A motor controller hangs under each boom of a drone, in the wash of a rotor, with a plug at either end. This part fairs the plugs and keeps them from shaking loose.

Datum: the middle of the controller's mounting face; y aft along the boom, z up.

- Controller: 25 wide, 50 long, reaching down to z −11. Its cooling fins must stay in the open air.
- Plugs: 20 wide, z −5 to 5. Their backs are 41 from the middle, and they pull out toward it; leads leave at their centre.
- The boom's underside is at z 2 at y −88 and at z 3 from the middle aft, and curves up at the sides. Leads rise into it by y ±86.
- The controller's seat, 22.4 wide, comes down from the boom to z 0 between y ±70.
- Two posts for 2.2 tapping screws end at z −5.4, at (8.6, −70) and (−8.6, 70).
- It comes off in the field without disturbing the controller.
- Rain and vibration; 120 a year.

The controller needs air and its plugs need cover, so this is a keel with a gap in the middle. It is printed in nylon powder, as a thin shell with inside lugs and an upper edge that follows the boom, and painted.

The keel is 176 long, enough to hide the leads until they rise into the boom, and 28 wide. Its wall is 1.1. The ends slope up to meet the air.

The gap is 51 long. The 50 mm controller stands through it and reaches 4.5 below the keel, fins outside. Two side strips above the gap hold the halves together.

Two pairs of lugs stand 0.3 behind the plugs' backs. A plug cannot work out, and its leads pass between the lugs.

The floor rests on the two posts at z −5.4. One screw at each end, on opposite sides, is enough for so light a part.

The upper edge stays 0.5 below the boom. An edge that touched it would leave no room for paint or the printer's error, and could keep the floor off its posts. The posts also take the cover turned end for end, where its edge, even so, fouls the boom by about 0.5, so a raised arrow inside points forward. The arrow is 0.6 high and lies on the floor between the gap and the front lugs, as the plugs clear the floor by only 0.4.

CAD program (CadQuery, mm):

```python
"""Controller cover. Screwed under the seat, with a gap for the controller's fins; two pairs of lugs keep the plugs from shaking out.

It is drawn where it stands in the aircraft: the brief's datum lies at x 0, y 822, z 219.
"""

import math
import cadquery as cq

PLUG = (20, 10, 12)  # six-pole module connector, each half
FAIRING = (
    (630, 19.4, 219.6, 237, 256, 0, 0, 0.72, 0.71),
    (670, 19, 220, 237, 254, 0, 0, 0.7, 0.7),
    (860, 18, 222, 237, 254, 0, 0, 0.62, 0.62),
    (967, 27, 222, 238, 259, 0, 0, 0.72, 0.6),
    (1050, 16, 223, 237, 251, 0, 0, 0.58, 0.58),
    (1128, 12.5, 224.5, 237, 249.5, 0, 0, 0.55, 0.55),
)
REAR_ESC = (822, 219)
HOOD_END, HOOD_HALF, HOOD_Z, HOOD_WALL, KEEL_NOTCH_Z = 90, 14, 212.5, 1.1, 227.5
PIGTAIL, HOOD_SCREW = 16, (8.6, 70)  # a rear controller has a plug on each end, under a cover with two screws
HOOD_PLAY = 0.5  # between the upper edge and the boom, for paint and the printer's error


def blend(rows, y):
    """The row at y, on curves that never overshoot the given rows and run round at the nose."""
    at = [math.sqrt(r[0] - rows[0][0]) for r in rows]
    s = math.sqrt(y - rows[0][0])
    k = max(i for i in range(len(rows) - 1) if at[i] <= s)
    h = at[k + 1] - at[k]
    t, out = (s - at[k]) / h, []
    for column in list(zip(*rows))[1:]:
        rates = [(b - a) / (v - u) for a, b, u, v in zip(column, column[1:], at, at[1:])]
        slopes = [rates[0], *(2 * p * q / (p + q) if p * q > 0 else 0 for p, q in zip(rates, rates[1:])), rates[-1]]
        out.append((1 + 2 * t) * (1 - t) ** 2 * column[k] + t * (1 - t) ** 2 * h * slopes[k] + t * t * (3 - 2 * t) * column[k + 1] + t * t * (t - 1) * h * slopes[k + 1])
    return out


def hull_section(rows, y):
    """The boom's outline at y: its true curve from chine to chine under the keel, straight-sided above."""
    half, keel, chine, crown, _, lean_down, _, full_down = blend(rows, y)
    down = (chine - keel) * full_down
    poles = [(0, keel), (half * full_down, keel), (half - lean_down * down, chine - down), (half, chine)]
    steps = 10
    side = []
    for i in range(steps + 1):
        t = i / steps
        weights = ((1 - t) ** 3, 3 * t * (1 - t) ** 2, 3 * t * t * (1 - t), t**3)
        side.append(tuple(sum(w * p[axis] for w, p in zip(weights, poles)) for axis in (0, 1)))
    points = [(-x, z) for x, z in reversed(side[1:])] + side
    return (
        cq.Workplane("XZ", origin=(0, y, 0))
        .spline(points, parameters=[i / steps for i in range(2 * steps + 1)])
        .lineTo(half, crown)
        .lineTo(-half, crown)
        .close()
        .val()
    )


def hull(rows):
    """The underside of a boom body, with the room above it."""
    count = 16
    first, last = rows[0][0], rows[-1][0]
    stations = [first + (last - first) * k / count for k in range(count + 1)]
    return cq.Workplane(obj=cq.Solid.makeLoft([hull_section(rows, y) for y in stations]))


def hood(inset=0):
    """The keel that fairs the rear controller and covers its plugs."""
    y, end, flat = REAR_ESC[0], HOOD_END - 2 - inset, HOOD_SCREW[1] + 4
    side = [(end, KEEL_NOTCH_Z + 2 + inset), (end, REAR_ESC[1] + 1.4 * inset), (flat - inset / 4, HOOD_Z + inset)]
    return (
        cq.Workplane("YZ", origin=(inset - HOOD_HALF, 0, 0))
        .polyline([(y - v, z) for v, z in side] + [(y + v, z) for v, z in reversed(side)])
        .close()
        .extrude(2 * (HOOD_HALF - inset))
        .edges("#X")
        .filter(lambda e: e.Center().z < REAR_ESC[1])
        .fillet(2 - inset)
    )


def hood_screws():
    return [(s * HOOD_SCREW[0], REAR_ESC[0] - s * HOOD_SCREW[1]) for s in (1, -1)]


LIFT_ESC = (25, 50, 11)

y, z = REAR_ESC
half, back = LIFT_ESC[1] / 2 + 0.5, LIFT_ESC[1] / 2 + PIGTAIL - 0.3

gap = cq.Workplane("XY", origin=(0, y, 200)).rect(40, 2 * half).extrude(z + 0.3 - 200)
lugs = (
    cq.Workplane("XY", origin=(0, y, HOOD_Z + 1))
    .rarray(PLUG[0], 2 * back - 1.5, 2, 2)
    .rect(6.4, 1.5)
    .extrude(z - 0.5 - (HOOD_Z + 1))
)
# the arrow on the floor points forward
arrow = (
    cq.Workplane("XY", origin=(0, 0, HOOD_Z + 1))
    .polyline([(0, y - 38), (5, y - 32), (1.5, y - 32), (1.5, y - 28), (-1.5, y - 28), (-1.5, y - 32), (-5, y - 32)])
    .close()
    .extrude(0.7)
)
screws = cq.Workplane("XY").pushPoints(hood_screws()).circle(2.5 / 2).extrude(z)

cover = (
    hood()
    .cut(hood(HOOD_WALL))
    .cut(hull(FAIRING).translate((0, 0, -HOOD_PLAY)))
    .cut(gap)
    .union(lugs)
    .union(arrow)
    .cut(screws)
)

result = cover
```
